Close the front of a forklift's footwell, between chassis sides 800 mm apart. 300 a year.

Datum: centreline, x right; u along the top from its rear edge; z above floor. The top's rear edge is at z 940. It rises 18° to a front wall 135 mm ahead, which reaches down to z 110.

**Top, x/u:** guard feet ±375/71, each with four M8 at ±15/±39 and a 14 mm lead; lever valve 244/71, its gate held by M5 at ±40/±42; instruments 22 mm −300/60, 52 mm −232/72, 12 mm 0/65, 10 mm 160/42.

**Below the rear edge:** steering column's bracket, M6 at x −161 and 31, 27 and 68 down, on a face leaning 5.5°, its foot forward.

**Wall, x/z:** tilt cylinders 50 mm ±335/506, hoses up to z 557; hose bush 60 mm 0/285; brake bushes 26 mm ±370/208; master cylinder 32 mm 70/425, M8 ±27, pulling 3.6 kN; throttle M8 190/420; valve M10 219/815, 269/815; reservoir M6 −295/590, −225/590, feed 14 mm −190/500; converter M6 60/625, 120/625; horn M8 −200/700.

Top and wall share one long edge, and the column needs a face under the other. I fold all three from a single 6 mm sheet of S235: wall, top and a 40 mm lip that leans with the column's bracket. This saves two welded seams and keeps every hole in one laser-cut blank.

The thickness comes from the threads. The column's M6 screws and the gate's M5 screws are tapped straight into the sheet, and 6 mm gives each at least one diameter of thread. The lip is too short for the lower column screws, so a tongue 216 mm wide runs down to 80 mm behind the column only.

The bends have an 8 mm inside radius, more than one thickness. The tilt cylinders pass through 66 x 96 mm windows, taller than the cylinders because the hoses run above them. The hoses move with the cylinders and can chafe through on a bare cut edge; in a window 90 mm tall they would pass only 3 mm below the top one. Here they pass 9 mm below it. Each window also gets a clip-on rubber edging round its upper half, at most 2 mm thick inside the opening, which leaves 7 mm above the hoses. The brake's 3.6 kN is shared by two M8 bolts, 1.8 kN each.

The part in CadQuery (millimetres):

```python
"""Dash. Lip, top and front wall in one. y runs forward from the front axle, which is 285 mm ahead of the wall's front face."""

from math import cos, radians, tan
import cadquery as cq

SIDES = (1, -1)
CLEAR = {3: 3.4, 5: 5.5, 6: 6.6, 8: 9, 10: 11, 12: 13.5, 16: 17.5}
SHEET = 6
PLATE = 10
HALF = 410
BELLY_Z = 110
INSIDE = HALF - PLATE
WALL_Y = -285
DASH_CORNER = (0, -420, 940)
DASH_SLOPE = 18
KNEE_LEAN = 5.5
DASH_LONG = (WALL_Y - DASH_CORNER[1]) / cos(radians(DASH_SLOPE))
DASH_LIP = 40
DASH = cq.Plane(cq.Location(DASH_CORNER, (DASH_SLOPE, 0, 0)))  # z = 0 is the dash's top
KNEE = cq.Plane(cq.Location(DASH_CORNER, (KNEE_LEAN, 0, 0)))  # y = 0 is the face toward the driver
CONVERTER_AT, CONVERTER_BOLT_X = (90, WALL_Y - SHEET, 625), (-30, 30)
HORN_AT = (-200, 700)
RESERVOIR_AT, RESERVOIR_BOLT_X, FEED_HOLE = (-260, WALL_Y - SHEET, 590), (-35, 35), (-190, 500)
PASS_D = 60
HOSE_HOLE = (0, 285)
TYRE_D = 280
AXLE_Z = TYRE_D / 2
BRAKE_PORT_R = 68
PIPE_X = 370
PIPE_HOLE = 26
DRIVER_X = -65
BRACKET_EAR = 108
BRACKET_Z = (-80, -15)
BRACKET_SCREWS = [(x, z) for x in (-96, 96) for z in (-27, -68)]
LEAD_HOLE = 14
GATE_AT = (244, 71)
GATE_SCREWS = [(x, y) for x in (-40, 40) for y in (-42, 42)]
VALVE_BOLTS = [(GATE_AT[0] + x, 815) for x in (-25, 25)]
INSTRUMENTS = {"Key switch": (-300, 60, 22), "Charge gauge": (-232, 72, 52), "Light switch": (0, 65, 12), "Pilot lamp": (160, 42, 10)}  # x, y, hole
PEDAL_X = (190, 70)
PEDAL_PIVOT = (-430, 380)
PEDAL_NOSE = (24, 45)
PLUNGER_Z = PEDAL_PIVOT[1] + PEDAL_NOSE[1] - 5
PUSH_EYE = (18, 45)
MASTER_AT = (PEDAL_X[1], PEDAL_PIVOT[0] + PUSH_EYE[0], PEDAL_PIVOT[1] + PUSH_EYE[1])
MASTER_D = 32
MASTER_BOLT_X = (-27, 27)
GUARD_X = 375
FOOT_BOLTS = [(x, y) for x in (-15, 15) for y in (-39, 39)]
TILT_X = 335


def yz(frame, y, z):
    """A point of a slanted frame, as seen from the side."""
    return frame.toWorldCoords((0, y, z)).toTuple()[1:]


# The bent sheet: its outer and inner corners, from the foot of the wall to the lip
outer = [
    (WALL_Y, BELLY_Z),
    yz(DASH, DASH_LONG, 0),
    yz(DASH, 0, 0),
    yz(KNEE, 0, -DASH_LIP),
]
inner = [
    (WALL_Y - SHEET, BELLY_Z),
    yz(DASH, DASH_LONG - SHEET * tan(radians(90 + DASH_SLOPE) / 2), -SHEET),
    yz(DASH, SHEET * tan(radians(90 - DASH_SLOPE + KNEE_LEAN) / 2), -SHEET),
    yz(KNEE, SHEET, -DASH_LIP),
]
dash = cq.Workplane("YZ").polyline(outer + inner[::-1]).close().extrude(INSIDE, both=True)
for corners, r in ((inner[1:3], 8), (outer[1:3], 8 + SHEET)):
    for y, z in corners:
        dash = dash.edges(cq.selectors.NearestToPointSelector((0, y, z))).fillet(r)

# Openings in the top
gate = cq.Sketch().push([GATE_AT]).rect(62, 66).reset().vertices().fillet(5)
top_holes = (
    cq.Workplane(DASH)
    .placeSketch(gate)
    .extrude(-SHEET)
    .pushPoints([(GATE_AT[0] + x, GATE_AT[1] + y) for x, y in GATE_SCREWS])
    .circle(5 / 2)
    .extrude(-SHEET)
    .pushPoints([(s * GUARD_X + x, DASH_LONG / 2 + y) for s in SIDES for x, y in FOOT_BOLTS])
    .circle(CLEAR[8] / 2)
    .extrude(-SHEET)
    .pushPoints([(s * GUARD_X, DASH_LONG / 2) for s in SIDES])  # lamp leads
    .circle(LEAD_HOLE / 2)
    .extrude(-SHEET)
)
for x, y, d in INSTRUMENTS.values():
    top_holes = top_holes.pushPoints([(x, y)]).circle((d + 0.5) / 2).extrude(-SHEET)
dash = dash.cut(top_holes)

# Openings in the front wall
tilt = cq.Sketch().push([(s * TILT_X, 518) for s in SIDES]).rect(66, 96).reset().vertices().fillet(12)  # rubber edging clips round the upper halves
wall_holes = cq.Workplane("XZ", origin=(0, WALL_Y, 0)).placeSketch(tilt).extrude(SHEET)
for points, d in (
    ([HOSE_HOLE], PASS_D),
    ([(s * PIPE_X, AXLE_Z + BRAKE_PORT_R) for s in SIDES], PIPE_HOLE),
    (VALVE_BOLTS, CLEAR[10]),
    ([MASTER_AT[::2]], MASTER_D + 1),
    ([FEED_HOLE], LEAD_HOLE),
    ([(RESERVOIR_AT[0] + x, RESERVOIR_AT[2]) for x in RESERVOIR_BOLT_X], CLEAR[6]),
    ([(CONVERTER_AT[0] + x, CONVERTER_AT[2]) for x in CONVERTER_BOLT_X], CLEAR[6]),
    ([HORN_AT, (PEDAL_X[0], PLUNGER_Z), *[(MASTER_AT[0] + x, MASTER_AT[2]) for x in MASTER_BOLT_X]], CLEAR[8]),
):
    wall_holes = wall_holes.pushPoints(points).circle(d / 2).extrude(SHEET)
dash = dash.cut(wall_holes)

# The lip's face at the steering column, seen by the driver
column = cq.Plane(origin=KNEE.toWorldCoords((DRIVER_X, 0, 0)), xDir=(1, 0, 0), normal=-KNEE.yDir)
tongue = (
    cq.Workplane(column)
    .moveTo(0, (BRACKET_Z[0] + 1 - DASH_LIP) / 2)
    .rect(2 * BRACKET_EAR, 1 - DASH_LIP - BRACKET_Z[0])
    .extrude(-SHEET)
)
screws = cq.Workplane(column).pushPoints(BRACKET_SCREWS).circle(6 / 2).extrude(-SHEET)
dash = dash.union(tongue).cut(screws)

result = dash
```
